The palm presses on this cap to empty a bottle-top dispenser, with up to 15 N, and users may yank it upward with 30 N. Depths count down from the upper end of the handle's sleeve, which has a 12 mm long M31x1 outside thread and a 28 mm bore: an M18x1 calibration screw, 13.5 mm long, carries the piston with its top 6.1 mm down and needs room for one turn up and two down, and above it goes a 20 mm lid, 1.6 mm thick, with its underside 1.9 mm above the sleeve, a 3 mm wide key reaching 11.2 mm from the axis, and two fingers whose barbs span 16.7 mm and catch 5.3 mm below the lid. The lid must be pried out for recalibration, the cap comes off for cleaning, and it is autoclaved at 121 °C; 20,000 a year.

The cap joins sleeve, calibration screw and lid, so it is built as a cup with a threaded boss in the middle. PP bears the autoclave and the light loads: 30 N on the 31 mm thread is well under 1 MPa.

Both threads have 1 mm pitch, so one unscrewing core forms them together. Different pitches would need two cores. The boss holds 12 mm of thread and hangs 4 mm below the cap's rim; 10.9 mm of it engages the screw before trimming, with 1.1 mm left above for the turn up.

Above the thread the bore steps in to 16.8 mm and then to a 16 mm throat, and the lid's barbs catch under this second step. That step is where core and cavity meet, so it needs no side core.

The lid lies flush in a 1.6 mm recess. A notch beside it is 2.5 mm deep: it takes the lid's key and leaves 0.9 mm under it for a blade. The top edge is rounded to 3.2 mm for the palm.

The part in OpenSCAD (millimetres):

```openscad
// Top cap. The lid's fingers catch under the throat above the calibration screw's thread.
// Heights count up from the cap's rim, 13 mm below the sleeve's upper end; only SLEEVE_TOP and CAP_Z count from the bottle's underside

$fn = 96;

SLEEVE_TOP = 284.5;
SLEEVE_TOP_D = 31;
CAP_Z = 271.5;
CAP_D = 36;
CAP_H = 16.5;
ADJUSTER_D = 18;
LID_D = 20;
LID_T = 1.6;
// in the top cap
THROAT_D = 16;
CATCH_Z = 9.6;
CAP_THREAD_Z = 8;
CAP_BOSS_Z = -4;

function unit(v) = v / norm(v);
function xy(p) = [p[0], p[1]];

// Arc of the given radius, tangent to both sides of corner p
function rounded(before, p, after, radius) =
    let (
        u = unit(before - p),
        v = unit(after - p),
        half = acos(u * v) / 2,
        centre = p + unit(u + v) * radius / sin(half),
        from = p + u * radius / tan(half) - centre,
        to = p + v * radius / tan(half) - centre,
        start = atan2(from[1], from[0]),
        turn = atan2(to[1], to[0]) - start,
        sweep = turn - 360 * round(turn / 360),
        steps = ceil($fn * abs(sweep) / 360)
    )
    [for (i = [0:steps]) centre + radius * [cos(start + sweep * i / steps), sin(start + sweep * i / steps)]];

// A closed outline; a third number rounds that corner.
module profile(points) {
    n = len(points);
    polygon([
        for (i = [0:n - 1])
            each len(points[i]) == 3
                ? rounded(xy(points[(i + n - 1) % n]), xy(points[i]), xy(points[(i + 1) % n]), points[i][2])
                : [points[i]]
    ]);
}

r = CAP_D / 2;
ceiling = SLEEVE_TOP - CAP_Z;
ledge = CAP_H - LID_T;
lid_r = LID_D / 2 + 0.08;
throat_r = THROAT_D / 2;
screw_r = ADJUSTER_D / 2;

difference() {
    rotate_extrude()
        profile([
            [SLEEVE_TOP_D / 2, 0],
            [r + 0.1, 0, 1.8],
            [r - 0.1, CAP_H - 0.3, 3.2],
            [lid_r, CAP_H],
            [lid_r, ledge],
            [throat_r + 0.5, ledge],
            [throat_r + 0.05, ledge - 0.8],
            [throat_r, CATCH_Z],
            [throat_r + 0.4, CATCH_Z],
            [throat_r + 0.4, CAP_THREAD_Z],
            [screw_r, CAP_THREAD_Z],
            [screw_r, CAP_BOSS_Z],
            [screw_r + 2.1, CAP_BOSS_Z],
            [screw_r + 2.4, ceiling, 0.8],
            [SLEEVE_TOP_D / 2, ceiling]
        ]);

    // notch for the lid's key and a prying blade
    translate([lid_r + 1, 0, CAP_H])
        cube([4, 3.2, 2 * (LID_T + 0.9)], center = true);
}
```
